A back-worn electronics pack needs its outer skin: top, back and underside. Heights along the skin count from the point where the upright back starts to curve forward at the top.

- It is sewn to two side panels, 184 mm apart outside. Their rim runs up through bends of 27° (R125), 48° (R71) and 25° (R8), and down through 38 mm straight, 62° (R39) and 28° (R36), with 3 mm between bends.
- It ends on a back panel, 71.5 mm in front of the inside of the upright back. The panel is flat to about 69 mm either side of centre, and angled 25° forward from there.
- Two lamps with 4.9 mm bodies pass through, 37 mm up and 12 mm either side of centre. A stiff shield, sewn on outside, holds them in 5 mm holes.
- A finger must reach a rocker switch below, 12 mm left of centre and 23 mm from the back panel.
- A cord guard, 13 mm wide there, drops past each lower side edge, 95 mm from centre and 12 mm behind the plane of the panel's flat middle.
- It swings open for the battery. Light rain. 40 a year.

All the bends turn the same way about parallel lines, so one flat panel covers top, back and underside without a cross seam for rain to enter. It is cut from 1.5 mm coated nylon, which sheds water and folds when the pack is opened.

The panel is 184 mm wide and about 268 mm long in the middle. Towards the sides each end grows by about 11 mm, to follow the back panel as it turns forward. Cut to 184 mm, the panel would end at its side seams and have no cloth to sew by. So 10 mm more is cut along each side where a side panel is sewn on, from the top end to the end of the lowest bend, and turned in flat under the panel. The cloth is 204 mm wide there before it is turned in. The side panels need 10 mm of their own to sew by, and their rims must finish 1.5 mm further in, under the turned-in cloth: both are asked of their designer.

One slit of 7 × 32 mm serves both lamps: their bodies span 29 mm, so it clears them by at least 1 mm. The shield covers it from the rain. A rounded opening of 18 × 32 mm lets a fingertip reach the switch. At each lower edge an 8 mm radius notch, centred on the cord, bites about 5 mm into the panel so that the cord does not rub on the cloth: it leaves 1.5 mm round the guard.

The part in FreeCAD (millimetres):

```python
"""Pouch wall. Zero is on its inner face, in the middle, where the upright back starts to curve forward; x points up, y to the wearer's left, z away from the wearer."""

import math
import FreeCAD as App
import Part
from FreeCAD import Vector

BELT_BACK = 120
WAIST = [(62, 25, 30), (59, 46, 45), (48, 23, 70), (16, 56, 45), (81, 30, 30)]
CLOTH_T = 1.5
PACK_W = 184
SEAM = 10  # cloth to sew the side panels by, turned in flat under the panel
PACK_CROWN = (-193, 38)  # y and z inside the pouch, where its upright part begins
PACK_ABOVE = [(0, 27, 125), (3, 48, 71), (3, 25, 8)]
PACK_BELOW = [(38, 62, 39), (3, 28, 36)]
CORD_NOTCH = 8
LAMP_TURN = 17
LAMP_SLIT = (7, 32)
REAR_POD_AT = -7
AXIS_Z = 30
CHASSIS_T = 2
WINCH_AT = 5
BEARING_W = 5
LIP = 1.5
CORE_D = 20
WIRE_D = 1
WIRE_R = (CORE_D + WIRE_D) / 2  # how far the cord's wire runs from its winch's axis, on the wearer's side
WALL_T = LIP + BEARING_W
GUARD_T = 13.8
GUARD_Z = WALL_T + GUARD_T / 2
SWITCH_X = -12
ABOUT = App.Placement(Vector(0, 0, 0), App.Rotation(Vector(0, 0, 1), 180))
CUT_T = 10  # height of the cutting tools, half of it to each side of the cloth's underside


def walked(steps):
    """Where the underside of a strip has got to after these steps: a run, then a turn toward the body."""
    frame = App.Placement()
    for run, turn, radius in steps:
        hinge = App.Placement(Vector(run, 0, -radius), App.Rotation(Vector(0, 1, 0), turn))
        frame = frame * hinge * App.Placement(Vector(0, 0, radius), App.Rotation())
    return frame


def straight(run):
    return [(run, 0, 0)]


def outline(side, steps, height):
    """The edges along a folded strip, at this height over its underside."""
    edges = []
    for k, (run, turn, radius) in enumerate(steps):
        lasts = ([], straight(run), [(run, turn / 2, radius)], [(run, turn, radius)])
        start, bend, middle, end = [(side * walked(steps[:k] + last)).multVec(Vector(0, 0, height)) for last in lasts]
        if run:
            edges.append(Part.LineSegment(start, bend).toShape())
        if turn:
            edges.append(Part.Arc(bend, middle, end).toShape())
    return edges


def folded(ahead, behind, bottom, low, width):
    """A folded layer of cloth, from y = low."""
    top, edges = bottom + CLOTH_T, []
    # Out along one face and back along the other, first ahead, then behind
    for side, steps, out, back in ((App.Placement(), ahead, bottom, top), (ABOUT, behind, top, bottom)):
        end = side * walked(steps)
        edges += outline(side, steps, out)
        edges.append(Part.LineSegment(end.multVec(Vector(0, 0, out)), end.multVec(Vector(0, 0, back))).toShape())
        edges += reversed(outline(side, steps, back))
    profile = Part.Face(Part.Wire(edges))
    return profile.translated(Vector(0, low, 0)).extrude(Vector(0, width, 0))


POD_OUT = CLOTH_T + CHASSIS_T


def station(k, along=0, out=0):
    """The k-th straight of the belt that the back panel lies on, from a zero 120 mm in front of the belt's outer face: x along the belt to the front, y up, z away from the body."""
    belt = App.Placement(Vector(0, -BELT_BACK, 0), App.Rotation(Vector(1, 0, 0), 90))
    return belt * walked(WAIST[:k]) * App.Placement(Vector(along, 0, out), App.Rotation())


REAR_POD = station(1, REAR_POD_AT, POD_OUT)
CROWN = App.Placement(Vector(0, *PACK_CROWN), App.Rotation(Vector(0, 0, 1), Vector(-1, 0, 0), Vector(0, -1, 0)))
WIRE_OUT = (WINCH_AT + GUARD_Z, AXIS_Z - WIRE_R)  # where a cord leaves its winch's case: along the case, and out from its floor
WALL_ENDS = (20, 46)


def back_y(x):
    """How far forward the back panel's outer face lies, at x from the middle, from the same zero as the belt."""
    wing = station(1, 0, CLOTH_T).Base
    return max(-BELT_BACK - CLOTH_T, wing.y + (x - wing.x) * math.tan(math.radians(WAIST[0][1])))


def wall_reach(frame, y):
    """How far along a straight of the wall it gets to y, from the same zero as the belt."""
    placed = CROWN * frame
    return (y - placed.Base.y) / placed.Rotation.multVec(Vector(1, 0, 0)).y


# The frames of the wall's last straights, at the top and the bottom
WALL_TOP, WALL_FOOT = walked(PACK_ABOVE), ABOUT * walked(PACK_BELOW)
CORNER = WAIST[0][0] + 7


def beyond_back(frame):
    """What to trim off an end of the wall, where it meets the back panel."""
    side, far = PACK_W / 2 + SEAM, 60
    points = [(wall_reach(frame, back_y(abs(y))), y) for y in (-side, -CORNER, CORNER, side)]
    points += [(far, side), (far, -side), points[0]]
    face = Part.Face(Part.makePolygon([Vector(x, y, -CUT_T / 2) for x, y in points]))
    return face.extrude(Vector(0, 0, CUT_T)).transformed(frame.toMatrix())


def switch_hole():
    hole = Part.makeBox(18, 32, CUT_T, Vector(-9, -16, -CUT_T / 2))
    hole = hole.makeFillet(5, [e for e in hole.Edges if abs(e.CenterOfMass.z) < 0.01])
    at = Vector(wall_reach(WALL_FOOT, back_y(CORNER)) - 21, SWITCH_X, 0)
    return hole.transformed((WALL_FOOT * App.Placement(at, App.Rotation())).toMatrix())


def cord_notch(side):
    cord = REAR_POD.multVec(Vector(WIRE_OUT[0], 0, WIRE_OUT[1]))
    at = Vector(wall_reach(WALL_FOOT, cord.y), side * cord.x, -CUT_T / 2)
    return Part.makeCylinder(CORD_NOTCH, CUT_T, at).transformed(WALL_FOOT.toMatrix())


def lamp_slit():
    slit = Part.makeBox(*LAMP_SLIT, CUT_T, Vector(-LAMP_SLIT[0] / 2, -LAMP_SLIT[1] / 2, -CUT_T / 2))
    return slit.transformed(walked([(0, LAMP_TURN, PACK_ABOVE[0][2])]).toMatrix())


ahead = PACK_ABOVE + straight(WALL_ENDS[0])
wall = folded(ahead, PACK_BELOW + straight(WALL_ENDS[1]), 0, -PACK_W / 2, PACK_W)
# The cloth turned in under each side ends with the lowest bend, short of the cords
turned_in = [folded(ahead, PACK_BELOW, -CLOTH_T, low, SEAM) for low in (-PACK_W / 2, PACK_W / 2 - SEAM)]
wall = wall.multiFuse(turned_in).removeSplitter()

for tool in (
    beyond_back(WALL_TOP),
    beyond_back(WALL_FOOT),
    switch_hole(),  # reaches the switch
    cord_notch(-1),  # the rear cords leave
    cord_notch(1),
    lamp_slit(),
):
    wall = wall.cut(tool)

result = wall.removeSplitter()
Part.show(result)
```
